Robot fingers drop smooth things when bare metal touches them. The first link of each finger needs a gripping surface on its palm side.

- Link: anodised aluminium tube, Ø20, from 8 to 50.6 mm beyond the root joint. Its centre line passes through the joint's axis.
- Screw heads sit in Ø3.6 recesses on both flanks, 90° from the palm side, at 10, 23 and 45 mm from the joint. They must stay accessible.
- When the finger is folded flat, the palm's surface lies 10.5 mm from the joint's axis, parallel to the tube. The link may touch it but not be held off.
- Grip force: about 50 N at mid-link, in bursts.
- Dry room, 15 to 30 °C.
- 30 a year, replaceable when worn.

Between the tube's 10 mm radius and the palm at 10.5 mm there is room for exactly 0.5 mm. The pad is 0.3 mm NBR sheet, which needs no mould for 30 a year. The glue adds some 0.05 mm, and the sheet may run 0.1 mm thick: that makes 0.45 mm at most. A 0.5 mm sheet would come to as much as 0.65 mm, and could hold the link off the palm by up to 0.15 mm.

It wraps 152° of the tube, centred on the palm side. Its edges end 14° short of the screws' centres, about 2.4 mm round the tube, and so clear the 1.8 mm radius of the recesses by some 0.6 mm. Along the link it runs from 23 to 42.5 mm.

Cut flat, the blank is about 27 × 19.5 mm. It is set warm over a form of the tube's diameter, so that its edges do not lift, and is then glued on. A worn pad can be peeled off and replaced.

The model, in CadQuery:

```python
"""Link pad."""

import cadquery as cq

TUBE_D = 20
PAD_START, PAD_END, PAD_WRAP, PAD_THICK = 23, 42.5, 152, 0.3  # the palm leaves 0.5 for sheet, its tolerance and glue


def make_link_pad():
    r = TUBE_D / 2
    return (
        cq.Workplane("XZ")
        .moveTo(r, PAD_START)
        .rect(PAD_THICK, PAD_END - PAD_START, centered=False)
        .revolve(PAD_WRAP, (0, 0, 0), (0, 1, 0))
        .rotate((0, 0, 0), (0, 0, 1), -90 - PAD_WRAP / 2)
    )


result = make_link_pad()
```
